Inside the tote conveyor on top of our robot, something has to carry the belt motor's driver and a control board, at most 1 kg together with their cables.

Datum is mid-frame, at the top of two 25 mm square cross tubes. Their centrelines are at y -250 (front) and +250, and each has M4 threads in its top at x ±70. The driver has a 48 x 108 mm pattern of M4 screws. The board is 120 x 90 mm and stands on six M3 standoffs, at x 0 and ±55, y ±40 from its centre. The motor's lead comes down near y -168. The base's cable rises at the rear left.

Moving rods pass just ahead of the front tube, so stop short of y -268. The unit is wired on the bench and slid in from the rear. Cables will be tied down to it. Dry, light vibration. We build 200 robots a year, one in each.

The span is the problem: 500 mm between tubes. A flat 2 mm aluminium sheet, 200 mm wide, would sag about 2.8 mm with 10 N at its middle. Folding a 14 mm lip up along each side raises the second moment of area from 133 to about 2,800 mm⁴ and brings the sag down to 0.13 mm. Both lips point upward, so the underside lies flat on the tubes. Going in from the rear, the tray is lifted a little, because its nuts stand 2 mm below the sheet.

It is laser-cut from 5052, which folds well and needs no paint indoors. The length is 525 mm, just covering both tubes and ending 5.5 mm short of the limit at the front.

The driver goes in the front half, centred at y -130, close to the motor's lead. The board goes behind it at y 110, toward the base's cable. Sheet this thin won't hold a thread well, so the holes are sized for clinched M4 nuts and M3 standoffs. Four 4.5 mm holes take the fixing screws.

The part in build123d (millimetres):

```python
"""Module tray."""

from build123d import *

RIGHT = (1, 0, 0)
REAR = (0, 1, 0)
UP = (0, 0, 1)
CLEAR = {3: 3.4, 4: 4.5, 5: 5.5, 6: 6.6, 8: 9}  # ISO 273, medium
CLINCH = {3: (4.2, 6.3, 1.5), 4: (5.4, 7.9, 2), 5: (6.4, 8.7, 2), 6: (8.7, 11, 4), 8: (10.5, 12.7, 5.5)}  # shank, body, height


def grid(us, vs):
    return [(u, v) for u in us for v in vs]


def about(centre, points):
    return [(centre[0] + u, centre[1] + v) for u, v in points]


def pm(size):
    return (size, -size)


TRAY_T = 2
TRAY_LIP = 14
BOARD_INSET = 5
MODULE_BOARD, MODULE_BOARD_AT = (120, 90), (0, 110)
TUBE = 25
POST_Y = 250
RAIL_L = 2 * POST_Y + TUBE
MODULE_TRAY_W, MODULE_TRAY_SCREWS = 200, grid(pm(70), pm(POST_Y))
BELT_DRIVER_HOLES = grid(pm(24), pm(54))
BELT_DRIVER_AT = (20, -130)


def spots(way, level, points):
    """Places on a face that looks toward way and lies at level; points are the two other coordinates, in x y z order."""
    k = [abs(c) for c in way].index(1)
    return [Plane((*p[:k], level, *p[k:]), x_dir=REAR if k == 0 else RIGHT, z_dir=way).location for p in points]


def holes(way, level, points, d, depth):
    with Locations(*spots(way, level, points)):
        Hole(d / 2, depth)


def folded(points, t, r):
    """Section of a bent sheet: one face runs through points, the metal lies to their left, r is the inner radius."""
    corners = [Vector(p) for p in points]
    runs = [(b - a).normalized() for a, b in zip(corners, corners[1:])]
    lefts = [Vector(-v.Y, v.X) for v in runs]
    mitres = [lefts[0], *((a + b) / (1 + a.dot(b)) for a, b in zip(lefts, lefts[1:])), lefts[-1]]
    others = [p + m * t for p, m in zip(corners, mitres)]
    with BuildSketch() as sketch:
        with BuildLine():
            Polyline(*corners, *others[::-1], close=True)
        make_face()
        for k in range(1, len(corners) - 1):
            outer, inner = (corners[k], others[k]) if runs[k - 1].cross(runs[k]).Z > 0 else (others[k], corners[k])
            fillet(sketch.vertices().sort_by_distance(inner)[0], r)
            fillet(sketch.vertices().sort_by_distance(outer)[0], r + t)
    return sketch.sketch


def board_holes(size):
    return grid(pm(size[0] / 2 - BOARD_INSET) + (0,), pm(size[1] / 2 - BOARD_INSET))


x = MODULE_TRAY_W / 2
with BuildPart() as part:
    extrude(Plane.XZ * folded([(-x, TRAY_LIP), (-x, 0), (x, 0), (x, TRAY_LIP)], TRAY_T, TRAY_T), RAIL_L / 2, both=True)
    holes(UP, TRAY_T, MODULE_TRAY_SCREWS, CLEAR[4], TRAY_T)
    holes(UP, TRAY_T, about(BELT_DRIVER_AT, BELT_DRIVER_HOLES), CLINCH[4][0], TRAY_T)
    holes(UP, TRAY_T, about(MODULE_BOARD_AT, board_holes(MODULE_BOARD)), CLINCH[3][0], TRAY_T)

result = part.part
```
